Two electric actuators in a floor sweeper lift its brushes, and each works on a 6 mm cross pin held between a pair of lugs 21 mm apart. The lug must let the brush ride up over bumps by 24 mm of pin travel without moving the actuator. On one mount the pin normally rests 46 mm above the foot and pulls up; on the other it rests 22 mm above the foot and pushes down. The feet stand on flat steel, in one case only 30 mm wide. An actuator gives 500 N, and 750 N when it jams, shared by two lugs. The actuator's rod is 20 mm across and ends 10 mm past the pin. It swings in the plane of the lugs, and on the mount with the pin at 22 mm it leans up to 24 degrees from the slot. Dust is everywhere. Four lugs go into each machine, 1,200 a year.

One lug can serve both mounts if its slot spans both rest positions. I make the slot 6.2 mm wide, with end centres 22 and 46 mm above the foot. One brush hangs on the slot's top end and the other is held at its bottom end; each is free to float away from it. At the lower position, with the rod leaning 24 degrees, the edge of its end still clears the foot by almost 9 mm: 22 - 10 × cos 24° - 10 × sin 24° = 8.8 mm.

The plate is 4 mm S235, laser-cut. A jammed actuator puts 375 N on each lug: 375 / (6 × 4) = 16 MPa under the pin. The lug is 26 mm wide, which leaves 2 mm each side on the narrow foot for the weld, and almost 10 mm of steel beside the slot. The top is rounded, with 9 mm above the slot. Slot and outline come from the same cut, so no drilling is needed.

The model, in FreeCAD:

```python
"""Slotted lug."""

import FreeCAD as App
import Part
from FreeCAD import Vector

PLATE = 4
LUG_HIGH = 22
FLOAT = 24  # the brushes' weight keeps each pin at one end of its slot, and the brushes ride up over a bump or a ramp


def lug_outline(high):
    """The lug's plate, 26 wide, with its two top corners rounded."""
    top = high + 12
    lug = Part.makeBox(PLATE, 26, top, Vector(0, -13, 0))
    corners = [
        e for e in lug.Edges
        if abs(e.CenterOfMass.z - top) < 0.01 and abs(abs(e.CenterOfMass.y) - 13) < 0.01
    ]
    return lug.makeFillet(12, corners)


def slot(low, high, width):
    """An upright slot through the plate, between two end centres."""
    r = width / 2
    x = -1
    wire = Part.Wire([
        Part.LineSegment(Vector(x, r, low), Vector(x, r, high)).toShape(),
        Part.Arc(Vector(x, r, high), Vector(x, 0, high + r), Vector(x, -r, high)).toShape(),
        Part.LineSegment(Vector(x, -r, high), Vector(x, -r, low)).toShape(),
        Part.Arc(Vector(x, -r, low), Vector(x, 0, low - r), Vector(x, r, low)).toShape(),
    ])
    return Part.Face(wire).extrude(Vector(PLATE + 2, 0, 0))


result = lug_outline(LUG_HIGH + FLOAT).cut(slot(LUG_HIGH, LUG_HIGH + FLOAT, 6.2))
Part.show(result)
```
